Your part closes the battery bay at the tail of a small indoor rover, and comes off whenever the pack or memory card is changed.

Datum: the hull's flat rear face, on the centreline at the level of the hull's underside; x forward, z up. The hull is 75 mm wide and 34.5 high there, and the upper body overhangs directly above. Threads M3 sit at y ±33.4, z 4.5 and 30. Between the hull's columns the mouth is 59 mm wide, narrowing to 57 mm from x 8.5 inward.

The battery's rear end stands at x 13.5, from z 5.5 to 24.1 and out to y ±27.8. It can push back with 15 N, and nothing else holds it that way. Its plug and leads lie loose behind it, within y ±22. Warm air from the electronics comes down into this bay and has to get out at the rear. Quantity: 50 a year.

The door must close the bay, hold the battery forward and let air out. I print it in PETG with the outer face down, so the stops and the rib grow upward without supports.

The plate is 75 x 34.3 x 2 mm, which leaves 0.2 mm under the body above. Four 3.4 mm holes match the hull's threads.

Two stops reach 13.2 mm into the bay and end 0.3 mm short of the battery. They stand at y ±26, outside the loose plug and leads and close to the screws. Each takes 7.5 N about 7.4 mm from the screw line, a bending of only 56 N·mm. Over their outer faces the stops measure 56 mm, which leaves 0.5 mm a side where the columns stand 57 mm apart. Only 0.3 mm further out, at y ±26.3, they would have 0.2 mm a side, and two printed parts can use that up and bind.

Slots of several lengths and angles pass the warm air. They weaken the plate, and its top edge is held only at the corners, so a rib 3.4 mm deep and 2.4 high runs along it. At 56 mm long the rib enters the 59 mm mouth with room on both sides.

The model, in build123d:

```python
"""Rear panel. The battery door; x runs forward from its inner face."""

from build123d import *

M3_CLEAR = 3.4
WALL = 2
LOWER_H, LOWER_Y, LOWER_REAR_X = 34.5, 37.5, -75.5
PANEL_SCREW_Y, PANEL_SCREW_ZS = 33.4, (4.5, 30)
PANEL_RIB = (3.4, 56, 2.4)
PANEL_SLOTS = (  # y, z, length, width, angle of the left half
    (0, 26.5, 9, 7, 90), (0, 11.5, 17, 7, 90), (10, 22, 8, 5, 80), (8, 12, 9, 4.5, 105), (13.5, 29.5, 6, 2.5, 35),
    (20, 14.5, 7, 2.5, 15), (16, 5.5, 7, 2.5, -15), (24.5, 4, 6, 2.2, -30))
PACK_X = -27
PACK_L = 70
PACK_W = 55.6
PACK_H = 18.6
PACK_RAIL_H = 3.5
SEAM_GAP = 0.2
SIDES = (1, -1)


def pair(x, y, z=0):
    return [(x, y, z), (x, -y, z)]


with BuildPart() as panel:
    with BuildSketch(Plane.YZ):
        Rectangle(2 * LOWER_Y, LOWER_H - SEAM_GAP, align=(Align.CENTER, Align.MIN))
        with Locations([(side * PANEL_SCREW_Y, z) for z in PANEL_SCREW_ZS for side in SIDES]):
            Circle(M3_CLEAR / 2, mode=Mode.SUBTRACT)
        for y, z, length, width, angle in PANEL_SLOTS:
            for side in SIDES:
                with Locations((side * y, z)):
                    SlotOverall(length, width, rotation=side * angle, mode=Mode.SUBTRACT)
    extrude(amount=-WALL)
    with Locations(pair(0, PACK_W / 2 - 1.8, WALL + PACK_RAIL_H + PACK_H / 2)):  # stops for the battery, 0.5 clear of the hull's columns
        Box(PACK_X - PACK_L / 2 - LOWER_REAR_X - 0.3, 4, 10, align=(Align.MIN, Align.CENTER, Align.CENTER))
    with Locations((0, 0, LOWER_H - SEAM_GAP)):  # stiffening rib
        Box(*PANEL_RIB, align=(Align.MIN, Align.CENTER, Align.MAX))

result = panel.part
```
